The leads of a camera gimbal lie in an open channel along the outside of its fork. We need the lid; the same one must fit both sides.

Datum: the camera's centre, x forward, y outward. The fork's outer face is flat at y = 46.5 mm from x = -37.5 forward, then runs at 45 degrees to x = -56, y = 28, and on across its back. Keep outside y = 20 there, where a motor turns. Seen from the side, the fork is 22 mm high with a 39 mm round end about y.

Tapped M2 holes are at x, z = 14.5, 0; 0, ±14.5; and -31, ±7. In the round end lies a loose ring, 19 mm outside and 17 mm inside, its face at y = 43.8; the lid must stop it coming out.

The fork swings close to its support, so stay within y = 50. Loads are slight. 300 a year.

A bent lid with pegs inside would need a mould with little to pay for it at 300 a year, so I sinter it in PA12. It is 1.5 mm thick and ends at y = 48.

It follows the fork's outline exactly: over the round end, along the arm, round the 45 degree bend and a short way across the back, to y = 21. The bend also locates it, so it can't be fitted turned. It is symmetrical about its middle height, so one lid serves both sides.

Five countersunk holes for M2 sink the heads flush, because anything proud would use up the swing. The countersinks are 1.14 mm deep and leave a short straight edge below.

Two 2.4 mm pegs point inward at z = ±8 and end at y = 44.0, 0.2 mm short of the loose ring. They overlap its inner edge, so it stays in place without being pressed, and the middle remains open for the lead.

The model, in CadQuery:

```python
"""Fork cover."""

import math
import cadquery as cq

CSK_HOLE, CSK_D = 2.2, 4.48  # M2, ISO 10642
SERVO_H = 20
BALL_X = 21
COVER_T = 1.5
CUP_D = 39
CUP_SEAT = -55
FORK_BACK = CUP_SEAT + SERVO_H - BALL_X
FORK_OUT = 46.5
FORK_KNEE = 28
FORK_H = 22
FORK_END_D = 39
FORK_WAY_DEPTH = 2.7
DOWEL_BORE = 17
FORK_SCREWS = [(14.5, 0), (0, 14.5), (0, -14.5), (-31, 7), (-31, -7)]  # x, z


def fork_line(out):
    """One side of the fork's outer face in plan, moved outward by so much."""
    slip = out * math.tan(math.radians(22.5))
    return [(FORK_BACK - out, FORK_KNEE + slip), (FORK_BACK + FORK_OUT - FORK_KNEE - slip, FORK_OUT + out), (FORK_END_D, FORK_OUT + out)]


def fork_side():
    arm = cq.Workplane("XY").box(70, 60, FORK_H, centered=(False, False, True)).translate((-70, 0, 0))
    return (
        cq.Workplane("XZ")
        .circle(FORK_END_D / 2)
        .extrude(-60)
        .union(arm)
        .edges("|Y")
        .edges(cq.selectors.BoxSelector((-FORK_END_D, 0, -15), (-1, 60, 15)))
        .fillet(16)
    )


start = CUP_D / 2 + 1.5
cover = (
    cq.Workplane("XY")
    .polyline([(FORK_BACK, start), *fork_line(0), *reversed(fork_line(COVER_T)), (FORK_BACK - COVER_T, start)])
    .close()
    .extrude(FORK_END_D, both=True)
    .intersect(fork_side())
)

# pegs that keep the loose ring in
pegs = (
    cq.Workplane("ZX", origin=(0, FORK_OUT, 0))
    .pushPoints([(s * (DOWEL_BORE / 2 - 0.5), 0) for s in (1, -1)])
    .circle(2.4 / 2)
    .extrude(-(FORK_WAY_DEPTH - 0.2))
)
cover = cover.union(pegs)

# Holes for M2 screws to ISO 10642.
result = (
    cover.copyWorkplane(cq.Workplane("ZX", origin=(0, FORK_OUT + COVER_T, 0)))
    .circle(13 / 2)
    .cutBlind(-0.3)
    .pushPoints([(z, x) for x, z in FORK_SCREWS])
    .cskHole(CSK_HOLE, CSK_D, 90)
)
```
